Two upright partitions carry a slide stainer's platen and guide its waste tank and drawer. One part must serve both places, so 800 are needed a year. In mm: y from the body's rear edge, z from the bench.

- Room across: 13.5.
- It stands on the floor, z 16, with 3.5 screws at y 240 and 330.
- The platen, about 4 N, rests at z 108. One takes its screws at y 263 and 305.
- Two conveyor screws, 32 in diameter, turn at y 234 and 334, z 123.
- Tank and drawer fronts, up to z 87, close against it at y 359.
- A front rail bears on it at y 366, z 152, with a 2.9 screw at z 100.
- A PVC tube guide is cemented to its side.
- One holds a panel's 4 rod at y/z 351/24, and a countersunk 4.2 stop screw at 346.8/47.6.
- Stain and methanol drip here.

I make both partitions alike, with every hole in each. A few go unused, but the shop has one part to run 800 times. It is milled from PVC plate, because the tube guide is PVC and solvent cement needs the same plastic on both sides.

A thickness of 12 mm fits the 13.5 mm room and leaves 4.6 mm beside each 2.8 mm pilot in the edges.

The top edge is at 108 mm, under the platen. The conveyor screws reach down to 107 mm, so two hollows of 17.5 mm radius give them 1.5 mm of clearance.

At the front a nose rises to 152 mm and reaches out to y = 366 for the rail. It starts at 92 mm, 5 mm above the tank and drawer, whose fronts slide in below it. The nose is 13 mm deep, enough for the rail screw's 9.5 mm pilot. Its inside corners have a 4.2 mm radius for the cutter.

CAD program (FreeCAD, mm):

```python
"""Partition. Carries the platen and the front rail, and guides tank and drawer."""

import FreeCAD as App
import Part
from FreeCAD import Vector
from math import cos, radians, sin

X, Y, Z = Vector(1, 0, 0), Vector(0, 1, 0), Vector(0, 0, 1)
FLOOR_Z = 16
PARTITION_X, PARTITION_T, PARTITION_Y = (151, -82), 12, (222, 359)
FRONT_Y = PARTITION_Y[1]
BIN_TOP = 87
RAIL_Y, RAIL_Z, RAIL_T, RAIL_SCREW_Z = (340, 368), (90, 154), 2, 100
PARTITION_SCREW_Y = (240, 330)
PILOT = {2.9: 2.3, 3.5: 2.8, 4.2: 3.3}  # for tapping screws
TRACK_Y = 284
SPIRAL_Z = 123
SPIRAL_APART = 100
SPIRAL_D = 32
SPIRAL_Y = (TRACK_Y - SPIRAL_APART / 2, TRACK_Y + SPIRAL_APART / 2)
PLATE_Y = (198, RAIL_Y[1] - RAIL_T)
PLATEN_Z = 120
PLATEN_T = 12
PLATEN_UNDER = PLATEN_Z - PLATEN_T
ISLAND_HALF = 21
PLATEN_SCREWS = [(x, y) for x in (-196, PARTITION_X[0]) for y in (-ISLAND_HALF, ISLAND_HALF)]
PANEL_PIVOT = (351, 24)
STOP_R = 24
STOP_ANGLE = 100
STOP_AT = (PANEL_PIVOT[0] + STOP_R * cos(radians(STOP_ANGLE)), PANEL_PIVOT[1] + STOP_R * sin(radians(STOP_ANGLE)))


def span(y0, y1, z0, z1):
    """A rectangle between bounds, as thick as the partition."""
    return Part.makeBox(PARTITION_T, y1 - y0, z1 - z0, Vector(-PARTITION_T / 2, y0, z0))


def holes(points, way, d, depth):
    return [Part.makeCylinder(d / 2, depth, Vector(*p), way) for p in points]


def circles(points, d):
    """Holes through the partition, at (y, z)."""
    return holes([(-PARTITION_T, y, z) for y, z in points], X, d, 2 * PARTITION_T)


partition = span(*PARTITION_Y, FLOOR_Z, PLATEN_UNDER)
rail_post = span(SPIRAL_Y[1] + SPIRAL_D / 2 + 3, PLATE_Y[1], BIN_TOP + 5, RAIL_Z[1] - RAIL_T)
partition = partition.fuse(rail_post).removeSplitter()

# inner corners between the plate and the rail post
corners = [
    Vector(0, SPIRAL_Y[1] + SPIRAL_D / 2 + 3, PLATEN_UNDER),
    Vector(0, FRONT_Y, BIN_TOP + 5),
]
partition = partition.makeFillet(
    4.2, [e for e in partition.Edges if any((e.CenterOfMass - c).Length < 0.01 for c in corners)]
)

cuts = circles([PANEL_PIVOT], 4.1)
cuts += circles([STOP_AT], PILOT[4.2])
cuts += circles([(y, SPIRAL_Z) for y in SPIRAL_Y], SPIRAL_D + 3)
# countersink
cuts.append(Part.makeCone(8.2 / 2, PILOT[4.2] / 2, (8.2 - PILOT[4.2]) / 2, Vector(PARTITION_T / 2, *STOP_AT), -X))
cuts += holes([(0, y, FLOOR_Z) for y in PARTITION_SCREW_Y], Z, PILOT[3.5], 18)
cuts += holes([(0, TRACK_Y + y, PLATEN_UNDER) for _, y in PLATEN_SCREWS[2:]], -Z, PILOT[3.5], 13)
cuts += holes([(0, PLATE_Y[1], RAIL_SCREW_Z)], -Y, PILOT[2.9], 9.5)

result = partition.cut(cuts)
Part.show(result)
```
